- Roof of a UV-C lamp chamber and floor of the air hood above it; it carries the fan between them.
- Distances in mm from the robot's vertical axis.
- Chamber: 202 wide inside, from 105 ahead to 147 behind. Six 3.5 tapping screws into its frame: ±113 sideways; 79 ahead, 21 and 121 behind.
- Fan: 120 frame, holes on a 105 square, 116 throat, centred 40 ahead, 0.36 kg. M4 screws from above; no reach below.
- Hood: 296 wide, back wall 35 behind; its front wall has a radius of 230 about a point 20 ahead.
- Posts below: M6 at ±52.5, 210 ahead; M4 at ±132.5, 168 and 184 behind.
- The chamber's rear door presses a foam seal against the lid's rear edge.
- Lamps burn 63 below; their light mustn't be thrown into the fan. A baffle 30 below the lid hides them from the throat; it leaves a gap of 45 at the chamber's rear, through which their light reaches the lid.
- Suction up to 360 Pa; seat ribs press 300 N over front posts and wall. 60 a year.

One sheet can close the chamber, floor the hood and tie the posts together, so I let its outline follow all three. It is 1.5 mm 5052, laser cut, with a single bend. Suction is only 18 N, and the seat's 300 N goes on into posts and wall.

In front the sheet is 298 mm wide with a 234 mm radius, a little outside the hood's walls. Behind the hood it narrows to 242 mm, and two 23 mm tongues run back to the rear posts.

The fan's throat is cut to its full 116 mm. Round it, four 5.4 mm holes take clinch nuts, because no spanner gets under the lid once it is on.

The rear edge turns down by 12 mm. A cut edge of 1.5 mm would only dent the door's foam; the flange gives it a flat face. Anodising the whole sheet black keeps it from throwing the lamps' light on toward the fan, whose plastic blades UV-C would make brittle.

The model, in build123d:

```python
"""Chamber lid. Black, so that it doesn't throw the lamps' light into the fan; its flange bears the door's seal."""

from build123d import *

UP = (0, 0, 1)
DOWN = (0, 0, -1)
REAR = (0, 1, 0)
RIGHT = (1, 0, 0)
SIDES = (-1, 1)
CLEAR = {3: 3.4, 4: 4.5, 5: 5.5, 6: 6.6, 10: 10.5}
STRAIGHT = 20
RIB_PITCH = 17.5
SEAT_POSTS = [(s * 3 * RIB_PITCH, -210) for s in SIDES]
UPPER_Z = 325
UPPER_T = 3
DOOR_POST_SCREW = (132.5, (168, 184))
LID_WING = (123, 146, 112, 194)
POST_HALF = 35
DUCT_X, DUCT_Y, DUCT_TOP, DUCT_T, DUCT_FLANGE, DUCT_SCREW = 101, (-105, 147), 490, 1.5, 20, 113
DUCT_MID, LID_TOP = sum(DUCT_Y) / 2, DUCT_TOP + DUCT_T
DUCT_SCREW_Y = (DUCT_MID - 100, DUCT_MID, DUCT_MID + 100)
CLINCH = {3: (4.2, 6.3, 1.5), 4: (5.4, 7.9, 2)}  # self-clinching nuts: hole, body and its height
CLINCH_HOLE = CLINCH[4][0]
LID_FLANGE = 12
FAN_Y = -40
FAN_HOLES = 105
FAN_BORE = 116
PLENUM_HALF = 148
LID_R = 234


def at(x, y, z, way=UP, x_way=None):
    """A place whose z axis points along way."""
    return Location(Plane((x, y, z), x_dir=x_way or (REAR if abs(way[0]) > 0.9 else RIGHT), z_dir=way))


def grid(across, along):
    return [(i * across / 2, j * along / 2) for i in SIDES for j in SIDES]


LID_SCREWS = [at(s * DUCT_SCREW, y, LID_TOP) for s in SIDES for y in DUCT_SCREW_Y]
FAN_NUTS = [at(x, FAN_Y + y, DUCT_TOP, DOWN) for x, y in grid(FAN_HOLES, FAN_HOLES)]
DOOR_POST_SCREWS = [at(s * DOOR_POST_SCREW[0], y, z, way) for z, way in ((UPPER_Z - UPPER_T, DOWN), (LID_TOP, UP)) for s in SIDES for y in DOOR_POST_SCREW[1]]


def plan(places):
    return [(p.position.X, p.position.Y) for p in places]


def corners_at(sketch, points):
    return [sketch.vertices().sort_by_distance((*p, 0))[0] for p in points]


def bent(path, t):
    """The section of a strip that lies to the left of path, with bends of one thickness' inside radius."""
    points = [Vector(p) for p in path]
    ways = [(b - a).normalized() for a, b in zip(points, points[1:])]
    lefts = [Vector(-w.Y, w.X) for w in ways]
    mitres = [lefts[0], *((a + b) / (1 + a.dot(b)) for a, b in zip(lefts, lefts[1:])), lefts[-1]]
    others = [p + m * t for p, m in zip(points, mitres)]
    with BuildSketch() as section:
        Polygon(*[(p.X, p.Y) for p in points + others[::-1]], align=None)
        for k in range(1, len(points) - 1):
            inside, outside = (others[k], points[k]) if ways[k - 1].cross(ways[k]).Z > 0 else (points[k], others[k])
            fillet(corners_at(section, [(outside.X, outside.Y)]), 2 * t)
            fillet(corners_at(section, [(inside.X, inside.Y)]), t)
    return section.sketch


CORNER = 3 * DUCT_T  # the relief at each corner of a chamber side

with BuildPart() as part:
    with BuildSketch() as view:
        with Locations((0, POST_HALF)):
            Rectangle(2 * PLENUM_HALF + 2, 300, align=(Align.CENTER, Align.MAX))
        with Locations((0, -STRAIGHT)):
            Circle(LID_R, mode=Mode.INTERSECT)
        Rectangle(2 * (DUCT_X + DUCT_FLANGE), DUCT_Y[1] - CORNER, align=(Align.CENTER, Align.MIN))
        inner, outer, front, rear = LID_WING  # over the door posts
        with Locations((0, front)):
            Rectangle(2 * outer, rear - front, align=(Align.CENTER, Align.MIN))
        with Locations((0, DUCT_Y[1] - CORNER)):
            Rectangle(2 * inner, rear - front, align=(Align.CENTER, Align.MIN), mode=Mode.SUBTRACT)
        fillet(view.vertices().filter_by(lambda v: abs(v.X) > DUCT_X), 4)
        for d, points in ((FAN_BORE, [(0, FAN_Y)]), (3.9, plan(LID_SCREWS)), (CLINCH_HOLE, plan(FAN_NUTS)), (CLEAR[6], SEAT_POSTS), (CLEAR[4], plan(DOOR_POST_SCREWS[4:]))):
            with Locations(*points):
                Circle(d / 2, mode=Mode.SUBTRACT)
    extrude(amount=DUCT_T)
    flange = bent([(DUCT_Y[1], DUCT_T - LID_FLANGE), (DUCT_Y[1], DUCT_T), (DUCT_Y[1] - LID_FLANGE, DUCT_T)], DUCT_T)
    extrude(Plane.YZ * flange, amount=DUCT_X - 0.3, both=True)

result = part.part
```
